Design the guard that surrounds one propeller of a small quadcopter and also serves as its landing foot; 20,000 are needed a year. Take the motor's axis and the underside of its 3 mm pad as datum. The pad is 14.4 mm across with a 4.5 mm bore, and four M2 x 6 screws with nylon locking patches, on a 9 mm circle, 45 degrees off the outward line, come from below through guard and pad. They must enter the motor above by 1.5 mm, and each pulls 200 N under a 5 mm flange; their heads are 1.3 mm high. The propeller's disc is 58.4 mm, with its tips 12 to 16 mm above the datum. A 5 mm wide arm leaves the pad inward, with motor leads on top. Neighbours allow a radius of 33.5 mm. The guard must be light, take bumps, and stay on the pad before the motor is fitted.

At 20,000 a year a mould pays, and polycarbonate takes bumps. The shape is an open dish, so two mould halves form it without slides.

The hub lies under the pad and is 1.5 mm thick, which leaves 6 - 1.5 - 3 = 1.5 mm of screw for the motor. Each flange bears on 15.8 mm², so 200 N gives 13 MPa, below the 14 that polycarbonate is allowed under lasting load. It still creeps a little and the screws lose some of their pull, so their nylon patches must keep them from turning. They go in dry, as locking fluid would crack the hub. A 4.3 mm spigot with six crush ribs, 4.6 mm over all, grips the pad's bore.

Three spokes, 3 mm wide, climb to a band that starts 9 mm up, so the arm and its leads pass beneath. The band's wall is 1 mm for low mass, and it leaves 1.6 mm round the propeller. A hard bump can close that gap. The flared lip stiffens the upper edge and ends at a radius of 33.1 mm.

A fin under the outward spoke reaches 5.5 mm below the datum, which keeps the screw heads 2.7 mm off the floor.

The model, in build123d:

```python
"""Guard ring."""

from math import atan2, degrees, radians, sin, tan
from build123d import *

PAD_BORE = 4.5
MOTOR_PCD = 9
HUB_D, HUB_T, HUB_BORE, HUB_BLEND = 14, 1.5, 2.5, 4
SPIGOT_D, SPIGOT_H, SPIGOT_CHAMFER = PAD_BORE - 0.2, 0.8, 0.3  # centres the ring in the pad's bore
RIBS, RIB_D, RIB_CRUSH = 6, 0.8, 0.1  # crush ribs on the spigot keep the ring on its pad until the motor is screwed on
HUB_HOLE_D = 2.3  # the motor's four M2 screws clock the ring: foot outward, the arm between two spokes
SPOKES, SPOKE_W, SPOKE_DEPTH, SPOKE_BLEND, SPOKE_EDGE_R = 3, 3, 1.7, 1.5, 0.25
SPOKE_FROM, SPOKE_TO, KNEE_SHIFT, KNEE_R = 10, 29.4, 0.4, 1.5  # radii between which a spoke climbs
LEDGE_R, BAND_R, BAND_Z, BAND_STRAIGHT = 30.2, 30.7, 9, 6.6
BAND_WALL = 1
DRAFT, BAND_DRAFT, LIP_BEND_R, LIP_FLARE = 1, 2, 2, 55
FOOT_H, FOOT_IN, FOOT_SOLE, FOOT_RAKE, FOOT_W, FOOT_R = 5.5, 8.4, 2.6, 22, 2.8, 0.6
DIMPLE_AT, DIMPLE_D, DIMPLE_DEPTH = 7.5, 2.6, 0.2  # ejector pads at the spokes' roots
MARK_AT, MARK_D, MARK_DEPTH = 28, 1.7, 0.1  # ejector marks at the spokes' outer ends
LEDGE_Z = BAND_Z + SPOKE_DEPTH
SPOKE_SLOPE = degrees(atan2(LEDGE_Z, SPOKE_TO - SPOKE_FROM))


def ring_underside():
    """The ring's section from the axis, under hub and spokes and up the band's outside, to the widest line of the lip."""
    with BuildLine(mode=Mode.PRIVATE) as line:
        heel = (BAND_R + BAND_WALL, BAND_Z)
        FilletPolyline((0, -HUB_T), (SPOKE_FROM + KNEE_SHIFT, -HUB_T), (SPOKE_TO + KNEE_SHIFT, BAND_Z), heel, radius=KNEE_R)
        band = PolarLine(heel, BAND_STRAIGHT, 90 - BAND_DRAFT)
        flare = JernArc(band @ 1, band % 1, LIP_BEND_R, -LIP_FLARE)
        JernArc(flare @ 1, flare % 1, BAND_WALL / 2, LIP_FLARE + BAND_DRAFT)
    return line.wire()


underside = ring_underside()
with BuildPart() as ring:
    with BuildSketch(Plane.XZ) as section:  # a dish that rises from the hub to the band and its flared lip
        with BuildLine():
            add(underside)
            rim = JernArc(underside.vertices().sort_by(Axis.X)[-1], (0, 1), BAND_WALL / 2, 180 - LIP_FLARE - BAND_DRAFT)
            flare = JernArc(rim @ 1, rim % 1, LIP_BEND_R + BAND_WALL, LIP_FLARE)
            band = Line(flare @ 1, (BAND_R + SPOKE_DEPTH * tan(radians(BAND_DRAFT)), LEDGE_Z))
            FilletPolyline(band @ 1, (SPOKE_TO, LEDGE_Z), (SPOKE_FROM, 0), (0, 0), radius=KNEE_R)
            Line((0, 0), (0, -HUB_T))
        make_face()
        fillet(section.vertices().sort_by_distance((BAND_R, LEDGE_Z, 0))[0], SPOKE_EDGE_R)
    revolve(axis=Axis.Z)
    with BuildSketch(Plane.XY.offset(LEDGE_Z)) as windows:  # what they leave are the spokes and the ledge
        Circle(LEDGE_R)
        Circle(HUB_D / 2, mode=Mode.SUBTRACT)
        with PolarLocations(0, SPOKES):
            Rectangle(BAND_R, SPOKE_W, align=(Align.MIN, Align.CENTER), mode=Mode.SUBTRACT)
        fillet(windows.vertices().sort_by_distance((0, 0, 0))[-2 * SPOKES :], SPOKE_BLEND)
        fillet(windows.vertices().sort_by_distance((0, 0, 0))[: 2 * SPOKES], HUB_BLEND)
    extrude(amount=-(LEDGE_Z + 2 * HUB_T), taper=DRAFT, mode=Mode.SUBTRACT)
    walls = [edge for face in ring.faces() if 0 < face.normal_at().Z < sin(radians(2 * DRAFT)) and face.center().Z < LEDGE_Z for edge in face.edges()]
    tops = [edge for face in ring.faces() if face.normal_at().Z > 0.5 and face.center().Z < LEDGE_Z + 0.1 for edge in face.edges()]
    fillet([edge for edge in walls if edge in tops], SPOKE_EDGE_R)
    with BuildPart() as foot:  # the landing foot, under the first spoke
        with BuildSketch(Plane.XZ) as fin:
            toe, root = FOOT_IN + FOOT_SOLE, HUB_T / 2  # its root lies within the spoke
            outer_root = (toe + (FOOT_H + root) * tan(radians(FOOT_RAKE)), root)
            inner_root = (FOOT_IN - (FOOT_H - root) * tan(radians(BAND_DRAFT)), -root)
            Polygon((FOOT_IN, -FOOT_H), (toe, -FOOT_H), outer_root, (SPOKE_FROM, -root), inner_root, align=None)
            fillet(fin.vertices().group_by(Axis.Y)[0], FOOT_R)
        extrude(amount=FOOT_W / 2, both=True)
        draft(foot.faces().filter_by(Axis.Y), Plane.XY, -DRAFT)
    fillet([ring.edges().sort_by_distance(near)[0] for near in ((FOOT_IN, 0, -HUB_T), (outer_root[0], 0, 0))], FOOT_R)
    with BuildSketch(Plane.XZ) as spigot:
        Trapezoid(SPIGOT_D, SPIGOT_H, 90 - DRAFT, align=(Align.CENTER, Align.MIN))
        chamfer(spigot.vertices().group_by(Axis.Y)[-1], SPIGOT_CHAMFER)
        split(bisect_by=Plane.YZ)
    revolve(axis=Axis.Z)
    with BuildPart() as ribs:  # crush ribs round the spigot
        with PolarLocations((PAD_BORE + RIB_CRUSH - RIB_D) / 2, RIBS):
            Cylinder(RIB_D / 2, SPIGOT_H, align=(Align.CENTER, Align.CENTER, Align.MIN))
        chamfer(ribs.edges().group_by(Axis.Z)[-1], SPIGOT_CHAMFER)
    with BuildSketch(Plane.XY.offset(SPIGOT_H)):  # the motor's screw pattern and the bore under its shaft
        Circle(HUB_BORE / 2)
        with PolarLocations(MOTOR_PCD / 2, 4, start_angle=45):
            Circle(HUB_HOLE_D / 2)
    extrude(amount=-HUB_T - SPIGOT_H, taper=DRAFT, mode=Mode.SUBTRACT)
    with PolarLocations(DIMPLE_AT, SPOKES - 1, start_angle=360 / SPOKES, angular_range=360 * (SPOKES - 1) / SPOKES):
        Cylinder(DIMPLE_D / 2, 2 * DIMPLE_DEPTH, mode=Mode.SUBTRACT)
    on_spoke = Pos(MARK_AT, 0, (MARK_AT - SPOKE_FROM) * tan(radians(SPOKE_SLOPE))) * Rot(0, -SPOKE_SLOPE, 0)
    with BuildSketch(*[Plane(Rot(0, 0, k * 360 / SPOKES) * on_spoke) for k in range(SPOKES)]):
        Circle(MARK_D / 2)
    extrude(amount=MARK_DEPTH, dir=(0, 0, 1), both=True, mode=Mode.SUBTRACT)

result = ring.part
```
